In a small servo motor this piece holds the front bearing and shaft seal, and centres the motor in the machine's 30 mm bore. Take z = 0 at the motor's flange face, positive towards the machine. The motor frame offers a recess 35.8 mm in diameter and 4 deep, then a 24.8 mm bore down to a lip at z = -8.28, where a 1 mm thick O-ring of 22.4 mm bore lies round the bearing. Three M2 threads in the recess's floor sit evenly on a 14.3 mm radius. The bearing (10 x 22 x 6) has its front face at z = -2.2. The seal is 9 x 16 x 3 mm and runs on a 9 mm collar. The machine plate lies flat on the frame's face, and its bore accepts up to 3 mm of pilot. The bearing brings 101 N sideways and up to 66 N outwards. The motor is IP65 and runs near 100 °C; 100,000 are built a year.

Three diameters must run true to each other: the pilot, the bearing seat and the boss that fits the frame. I die-cast the blank in A380 with stock all over and turn it from both sides.

The boss is 24.77 mm in the 24.8 mm bore and does the centring, so the 35.4 mm disc has 0.2 mm a side in its recess. The disc ends 0.1 mm under the flange face, so the machine plate's face rests on the frame alone. The boss's end stops 0.78 mm from the lip, which squeezes the 1 mm O-ring by 22%.

The bearing's outer ring seats against a shoulder, and the seal sits in a 16 mm bore just in front of it. An outward pull of 66 N is 22 N for each M2 screw. The screw heads are sunk to z = -0.1, so they clear the plate. Their 4.4 mm pockets cut the pilot's edge in three places, but most of its rim remains to locate the motor.

The model, in FreeCAD:

```python
"""Front bracket."""

import math
import FreeCAD as App
import Part
from FreeCAD import Vector

PILOT_D, PILOT_H, DISH_D, DISH_DEEP, SHAFT_HOLE = 30, 3, 16.6, 1, 11
DISC_D, DISC_T, DISC_SUNK = 35.4, 4, 0.1
FACE_SCREW_R, FACE_SCREW_SEAT, FACE_SCREW_BORE = 14.3, -2.1, 4.4
FACE_SCREWS = [(FACE_SCREW_R * math.cos(math.radians(a)), FACE_SCREW_R * math.sin(math.radians(a))) for a in (90, 210, 330)]
FIT, LEAD_IN = 0.03, 0.3  # clearance of a spigot; chamfer at each mouth
M2_CLEAR = 2.4
CORD_GROOVE = 1.4
CORD_DEEP = 0.78
FRONT_BEARING = (10, 22, 6)
FRONT_Z = -8.2
SEAL = (9, 16, 3)
SEAL_Z = -1.8
END_PLAY = 0.08  # of the outer ring between the bracket's shoulder and the frame's lip; a wave washer behind the motor's rear bearing takes it up
LIP_Z = FRONT_Z - END_PLAY
BOSS_D, BOSS_END = FRONT_BEARING[1] + 2 * CORD_GROOVE, LIP_Z + CORD_DEEP  # the boss's end presses the front O-ring onto the lip
SLIDE = 0.01


def pin(start, way, d, length):
    """A round pin, boss or hole from a point along a direction."""
    return Part.makeCylinder(d / 2, length, Vector(*start), Vector(*way))


def turned(points):
    """A profile of (diameter, z) corners, revolved about z."""
    corners = [Vector(d / 2, 0, z) for d, z in points]
    profile = Part.Face(Part.makePolygon(corners + corners[:1]))
    return profile.revolve(Vector(0, 0, 0), Vector(0, 0, 1), 360)


boss, seat, c = BOSS_D - FIT, FRONT_BEARING[1] + SLIDE, LEAD_IN
shoulder = FRONT_Z + FRONT_BEARING[2]
bracket = turned([(SHAFT_HOLE, PILOT_H - DISH_DEEP), (DISH_D - 0.8, PILOT_H - DISH_DEEP), (DISH_D, PILOT_H), (PILOT_D - 2 * c, PILOT_H), (PILOT_D, PILOT_H - c), (PILOT_D, -DISC_SUNK),
                  (DISC_D - 2 * c, -DISC_SUNK), (DISC_D, -DISC_SUNK - c), (DISC_D, -DISC_T), (boss, -DISC_T), (boss, BOSS_END + c), (boss - 2 * c, BOSS_END),
                  (seat + 2 * c, BOSS_END), (seat, BOSS_END + c), (seat, shoulder),
                  (SEAL[1] + 2 * c, shoulder), (SEAL[1], shoulder + c), (SEAL[1], SEAL_Z + SEAL[2]), (SHAFT_HOLE, SEAL_Z + SEAL[2])])
for x, y in FACE_SCREWS:
    bracket = bracket.cut(pin((x, y, PILOT_H), (0, 0, -1), FACE_SCREW_BORE, PILOT_H - FACE_SCREW_SEAT))
    bracket = bracket.cut(pin((x, y, 0), (0, 0, -1), M2_CLEAR, DISC_T))

result = bracket.removeSplitter()
Part.show(result)
```
